Four threaded ports are needed on each laboratory chiller, 2,000 a year in all: two on coolant pipes and two under the tank for sensors. One part should do for both.

- Thread: G1/2 female. The mating male threads are R1/2 taper, 16 mm long, sealed with PTFE tape; tightened, they reach 11 mm in.
- Pipes: stainless steel 304, 19 mm outside, entering the back of the port by 6 mm.
- Tank: a 2 mm floor of 304 with 19.25 mm holes. The port stands against its underside, and its mouth must come out below a shelf whose lower face is 27 mm further down.
- A level sensor with a 17 mm float passes through the port into the tank.
- One pipe port runs through a rubber grommet of 28 mm bore.
- Glycol-water or ethanol, -30 to 35 °C, at up to 0.6 bar. The joints to pipe and tank are permanent.

Pipe, float and thread all ask for nearly the same bore, which is what lets one part serve four places. A 19.1 mm hole right through is the drill size for G1/2, takes the 19 mm pipe and passes the 17 mm float with about 1 mm to spare all round.

The part is turned from stainless steel 304 bar, so that it can be welded to the pipes and the tank floor, and is passivated afterwards.

At 28 mm long, its mouth stands 1 mm below the shelf when its back is against the tank floor. The thread is 16.5 mm deep. A tightened male thread reaches 11, and even its full 16 mm would not touch the end. Behind the thread 11.5 mm of plain bore remains, of which the pipe uses 6.

The outside is 28 mm, to fill the grommet. That leaves 3.5 mm of wall round the thread, where the taper wedges outward.

CAD program (CadQuery, mm):

```python
"""Socket."""

import cadquery as cq

G_HALF = 20.955
G_DRILL = 19.1
G_DEPTH = 16.5
SOCKET_D = 28
SOCKET_L = 28

result = (
    cq.Workplane("XY")
    .circle(SOCKET_D / 2)
    .extrude(-SOCKET_L)
    .faces(">Z")
    .chamfer(0.5)
    .faces(">Z")
    .workplane()
    .cboreHole(G_DRILL, G_HALF, G_DEPTH)
)
```
